Between a robot arm's last joint and its tool plate there must be a hollow piece that holds connectors and a hand-guiding button.

Datum: the front face of the joint's output flange.

- The flange is 70 mm across. Its rim reaches 8.5 mm behind the datum, and a hollow boss of 29 mm stands 7 mm ahead. It has six M4 threads and a 3 mm dowel on a 39 mm circle.
- The tool plate seats 28 mm ahead. It has a 62 mm spigot, 2 mm long, and four holes for M5 on a 70 mm circle.
- A circuit board of 54 mm hangs from the tool plate.
- Three M8 x 0.5 panel sockets with 12.5 mm screw caps sit in a row. An M12 x 0.75 button with a 15.5 mm collar sits opposite.
- The wrist behind is 80 mm in diameter. Its front face lies 9 mm behind the datum, and the piece turns against it without touching.

Peak torque is 70 N m, with 10 kg on the tool plate. IP54. Build 300 a year.

A ring with a floor answers all of this. It is turned from 6061-T6, then drilled and spot-faced from the side, and anodised.

At the rear a 70 mm socket centres it on the flange. The floor is 4.5 mm thick, with a 30 mm eye for boss and wires. Six M4 screws carry the torque by friction: at 0.15 each needs 70 / (6 x 0.0195 x 0.15) = 4.0 kN, which presses 177 MPa under its head, below the alloy's yield.

The outside keeps the wrist's 80 mm. The room in front is 62 mm across, which centres the tool plate and leaves a 9 mm wall for four M5 threads. Where connectors sit, flats cut 1.5 mm into the round outside give their seals an even seat.

The sockets are 22.5 degrees apart. That is 15 mm between centres, so 13 mm flats stay separate and the caps can be turned. A shallow step at the rear takes a rubber band. The fits on flange and tool plate have no O-ring, so for IP54 both are put together with anaerobic sealant.

The part in CadQuery (millimetres):

```python
"""Head. z = 0 is the wrist's front face, 9 mm behind the datum (the flange's front face is at z = 9); the tool plate lies toward +Z."""

import math
import cadquery as cq

GAP = 0.5  # between two links that turn on each other
LEAD = 0.5  # lead-in chamfers
EDGE = 0.3
BAND_T = 1.5
WRIST_D = 80
FLANGE_D, FLANGE_TOP, FLANGE_EYE = 70, 9, 29
FLOOR = 4.5  # wall that is screwed to a face flange
LINK_SCREWS, LINK_CIRCLE, LINK_CLEAR = 6, 39, 4.5
DOWEL_D = 3.03
HEAD_SEAM, HEAD_BORE, HEAD_BAND = 37, 62, 4
PORTS_Z, PORT_ANGLES, SPOT = 17, (-22.5, 0, 22.5), 38.5
TOOL_SCREWS, TOOL_CIRCLE = 4, 70

# angle, spot face, thread, thread depth, drill, drill depth
PORTS = [(a, 13, 8, 9, 7.5, 10) for a in PORT_ANGLES]
BUTTON = (180, 16, 12, 11.5, 11.3, 13)


def polar(r, angle, z=0):
    return (r * math.cos(math.radians(angle)), r * math.sin(math.radians(angle)), z)


def head_section():
    """The closed half section, as (radius, z) corners."""
    bore, outside, seat = HEAD_BORE / 2, WRIST_D / 2, WRIST_D / 2 - BAND_T
    flange, eye = FLANGE_D / 2, (FLANGE_EYE + 1) / 2
    step, floor = GAP + HEAD_BAND, FLANGE_TOP + FLOOR
    return [
        (bore, HEAD_SEAM - LEAD), (bore + LEAD, HEAD_SEAM),
        (outside - EDGE, HEAD_SEAM), (outside, HEAD_SEAM - EDGE),
        (outside, step + EDGE), (outside - EDGE, step),
        (seat, step),
        (seat, GAP + EDGE), (seat - EDGE, GAP),
        (flange + LEAD, GAP), (flange, GAP + LEAD),
        (flange, FLANGE_TOP),
        (eye + LEAD, FLANGE_TOP), (eye, FLANGE_TOP + LEAD),
        (eye, floor),
        (bore, floor),
    ]


head = cq.Workplane("XZ").polyline(head_section()).close().revolve(360, (0, 0, 0), (0, 1, 0))

# spot faces, ports and button
for angle, spot_d, thread, depth, drill, deep in [*PORTS, BUTTON]:
    rim = cq.Plane(origin=polar(SPOT, angle, PORTS_Z), xDir=(0, 0, 1), normal=polar(1, angle))
    head = (
        head.cut(cq.Workplane(rim).circle(spot_d / 2).extrude(3))
        .cut(cq.Workplane(rim).circle(thread / 2).extrude(-depth))
        .cut(cq.Workplane(rim).circle(drill / 2).extrude(-deep))
    )

# link screws and dowel
floor_top = cq.Workplane("XY", origin=(0, 0, FLANGE_TOP + FLOOR))
head = head.cut(
    floor_top.polarArray(LINK_CIRCLE / 2, 180 / LINK_SCREWS, 360, LINK_SCREWS).circle(LINK_CLEAR / 2).extrude(-FLOOR)
)
head = head.cut(floor_top.pushPoints([(-LINK_CIRCLE / 2, 0)]).circle(DOWEL_D / 2).extrude(-FLOOR))

# tool flange screws: M5 thread, then the tapping drill
for d, depth in ((5, 11), (4.2, 12.6)):
    head = head.cut(
        cq.Workplane("XY", origin=(0, 0, HEAD_SEAM))
        .polarArray(TOOL_CIRCLE / 2, 45, 360, TOOL_SCREWS)
        .circle(d / 2)
        .extrude(-depth)
    )

result = head
```
